Two of these beams run along the rails of an overhead trolley, joined at mid-length by a cross beam 200 mm wide and 100 mm high. Measured from mid-length, a 20 mm pin crosses the beam at 500 mm each way, 30.7 mm above the cross beam's centreline. On each pin rocks an upright wheel plate, 10 mm thick with a stem 56 mm wide, which rises into the rail. Wheels on the same pin leave 27 mm free either side of the centre plane, and the rail's underside is 50.3 mm above the pin. Each pin brings up to 6.8 kN down or 4.8 kN up. At the track's end the plates pass on a blow of 100 J a beam. On one of the two beams, guide rollers with upright M10 studs stand 420 mm each way from the middle, with nuts below. The need is 200 a year.

A 150 x 50 x 4 mm S355 tube, 1,120 mm long, leaves 2 mm to the wheels on each side and 6 mm under the rail. At the cross beam's edge the bending moment is 6.8 × 0.4 = 2.7 kN m; over 51 cm³ that is 53 MPa. Each pin bears on both webs: 6,800 / (2 × 4 × 20) = 42.5 MPa.

The wheel plates enter through slots in the top wall only, 57.4 x 11 mm, which leave 0.7 mm at each end of the stem and 0.5 mm at each face. Reliefs beside the slot's ends keep them flat, so the plate's whole edge takes the blow.

The pin holes are reamed after welding, so that they line up. The roller studs sit in 10 mm reamed holes, with 26 mm holes below for a socket. Both beams get these holes, so there is one piece to stock.

CAD program (build123d, mm):

```python
"""Side beam."""

from collections import namedtuple
from build123d import *

Y = (0, 1, 0)
Z = (0, 0, 1)
NZ = (0, 0, -1)
BOTH = (-1, 1)
G12 = 20.96  # pipe thread G1/2, ISO 228
PITCH = {3: 0.5, 4: 0.7, 5: 0.8, 6: 1, 8: 1.25, 10: 1.5, 12: 1.75, 20: 1, 27: 2, G12: 1.814}
Bore = namedtuple("Bore", "at along d depth how blind sink", defaults=("drill", False, 0))  # how: drill, ream or tap
WHEELBASE = 1000
FRAME_H = 100
SIDE_W = 50
SIDE_H = 150
SIDE_WALL = 4
SIDE_L = WHEELBASE + 120
SIDE_TOP = (SIDE_H - FRAME_H) / 2
RAIL_Z = SIDE_TOP + 6
WHEEL_R = 50
KICK_GAP = 0.3
BOGIE_SLOT = (57.4, 11)
SLOT_RELIEF = 7  # reliefs in the slot's sides leave its ends flat, to take the buffer's blow from the plate
BOGIE_Z = RAIL_Z - KICK_GAP - WHEEL_R
GUIDE_ROLLER_X = 420
SOCKET_HOLE = 26
SIDE_BORES = [bore for end in BOTH for bore in (Bore((end * GUIDE_ROLLER_X, 0, SIDE_H / 2), NZ, 10, SIDE_WALL, "ream"), Bore((end * GUIDE_ROLLER_X, 0, -SIDE_H / 2), Z, SOCKET_HOLE, SIDE_WALL),
                                                Bore((end * WHEELBASE / 2, -SIDE_W / 2, BOGIE_Z + FRAME_H / 2), Y, 20, SIDE_W, "ream"))]


def outline(points, plane=Plane.XY):
    """A closed outline; a third number rounds that corner."""
    with BuildSketch(plane) as sketch:
        with BuildLine():
            Polyline([p[:2] for p in points], close=True)
        make_face()
        for x, y, radius in (p for p in points if len(p) == 3):
            fillet(sketch.vertices().sort_by_distance((x, y, 0))[0], radius)
    return sketch.sketch


def half_section(outside, inside=None):
    """The half section of a turned piece, from (radius, height) points that rise."""
    return outline(outside + (inside or [(0, outside[0][1]), (0, outside[-1][1])])[::-1], Plane.XZ)


def hollow(w, h, wall, r, plane):
    with BuildSketch(plane) as sketch:
        RectangleRounded(w, h, r)
        RectangleRounded(w - 2 * wall, h - 2 * wall, r - wall, mode=Mode.SUBTRACT)
    return sketch.sketch


def facing(at, z=Z, x=None):
    return Plane(origin=at, x_dir=x, z_dir=z).location


def tap_drill(d):
    return {8: 6.8, 12: 10.2}.get(d, d - PITCH[d])


def drill(bores):
    """Cuts drilled, reamed and tapped holes in the piece that is being built."""
    for bore in bores:
        r, lead = bore.d / 2, bore.sink / 2 - bore.d / 2
        points = ([(r + lead, 0), (r, lead)] if bore.sink else [(r, 0)]) + [(r, bore.depth)]
        floor = bore.depth
        if bore.blind:
            core, floor = tap_drill(bore.d) / 2, bore.depth + 3 * PITCH[bore.d]
            points += [(core, bore.depth), (core, floor)]
            floor += 0.6 * core
        cutter = Solid.revolve(half_section(points, [(0, 0), (0, floor)]).face(), 360, Axis.Z)
        add(facing(bore.at, bore.along) * cutter, mode=Mode.SUBTRACT)


with BuildPart() as beam:
    extrude(hollow(SIDE_W, SIDE_H, SIDE_WALL, 2 * SIDE_WALL, Plane.YZ), SIDE_L / 2, both=True)
    with BuildSketch():
        with GridLocations(WHEELBASE, 0, 2, 1):
            Rectangle(*BOGIE_SLOT)
            with GridLocations(BOGIE_SLOT[0] - SLOT_RELIEF, 0, 2, 1):
                SlotCenterToCenter(BOGIE_SLOT[1], SLOT_RELIEF, rotation=90)
    extrude(amount=SIDE_H, mode=Mode.SUBTRACT)
    drill(SIDE_BORES)

result = beam.part
```
